A servomotor hangs with its shaft pointing down and drives a gear through a keyed pinion. The pinion is longer than the shaft, and all its teeth lie below the shaft's end. We need a part that closes this gap and keeps the pinion on.

- Shaft: 24 mm, with an M8 thread in its end.
- Pinion: 24 mm bore, which runs 20 mm past the shaft's end, with a keyway 8 mm wide and 3.3 mm deep along its whole length; tooth roots on a 43 mm circle.
- Below the pinion's end face there are 22 mm to the housing's floor, screw head included.
- The mating gear passes right beside the teeth.
- Tooth force: about 1.2 kN at peak, in either direction.
- It runs in gear oil and must come off for service.
- One in each machine, 40 machines a year.

The part does two jobs: a barrel continues the shaft under the teeth, and a collar stops the pinion from dropping. Both are round and share an axis, so it is turned from bar in one piece. 42CrMo4 bears the tooth force and the screw's clamping without denting.

The barrel is 23.96 mm across, a close sliding fit in the 24 mm bore, so it backs the pinion where the teeth push and can still be drawn out. It is 20 mm long and reaches the shaft's end, so the M8 screw clamps it there, steel on steel.

The collar is 34 mm across and 5 mm thick. It overlaps the bore by 5 mm, and the corners of the keyway by 1.2 mm, yet stays inside the 43 mm root circle, clear of the mating gear. With an 8 mm screw head it takes 13 of the 22 mm below. The hole is 9 mm, and a small chamfer leads the barrel in.

The model, in build123d:

```python
"""Pinion cap. Screwed to the motor shaft's end, it carries the shaft on under the teeth and keeps the pinion from dropping."""

from collections import namedtuple
from build123d import *

Motor = namedtuple("Motor", "side length flange_t spigot_d pitch_d screw shaft_d shaft_l key_w")
SMALL = Motor(140, 222, 12, 110, 145, 8, 24, 50, 8)
CUT = Mode.SUBTRACT


def raised(places, height):
    return [p * Pos(0, 0, height) for p in places]


def outline(points):
    """A polygon; a third number rounds that corner."""
    turn = sum(a[0] * b[1] - a[1] * b[0] for a, b in zip(points, points[1:] + points[:1]))
    with BuildSketch() as sketch:
        Polygon(*[p[:2] for p in (points if turn > 0 else points[::-1])], align=None)
        for x, y, radius in (p for p in points if len(p) > 2):
            fillet(sketch.vertices().sort_by_distance((x, y, 0))[0], radius)
    return sketch.sketch


def turned(points, place=Pos(), mode=Mode.ADD):
    """Revolves a half section (radius, height) about the z axis of place."""
    revolve(place * Rot(90, 0, 0) * outline(points), Axis.Z.located(place), mode=mode)


def disc(d, z0, z1, *places, mode=Mode.ADD):
    with Locations(raised(places or [Pos()], (z0 + z1) / 2)):
        Cylinder(d / 2, abs(z1 - z0), mode=mode)


def drill(*sets):
    for h in sets:
        if h.kind == "ream" and not h.through:  # it ends in the drill's point
            for place in h.places:
                turned([(0, 1), (h.d / 2, 1), (h.d / 2, -h.depth), (0, -h.depth - 0.3 * h.d)], place, CUT)
            continue
        disc(h.d, -h.depth - h.through, 1, *h.places, mode=CUT)
        if h.kind == "tap" and not h.through:
            disc(round(h.d - h.pitch + 0.01, 1), -h.depth - 3 * h.pitch, 0, *h.places, mode=CUT)
        if h.sink and len(h.sink) == 2:
            disc(h.sink[0], -h.sink[1], 1, *h.places, mode=CUT)
        elif h.sink:
            with Locations(h.places):
                Cone(h.d / 2, h.sink[0] / 2, (h.sink[0] - h.d) / 2, align=(Align.CENTER, Align.CENTER, Align.MAX), mode=CUT)


def lathe_part(section, *holes):
    with BuildPart() as part:
        turned(section)
        drill(*holes)
    return part.part


PINION_W = 20
PINION_BORE = SMALL.shaft_d
CAP_T, CAP_R = 5, PINION_BORE / 2 - 0.02
PINION_CAP = [(4.5, -CAP_T), (17, -CAP_T), (17, 0), (CAP_R, 0), (CAP_R, PINION_W - 0.5), (CAP_R - 0.5, PINION_W), (4.5, PINION_W)]

result = lathe_part(PINION_CAP)
```
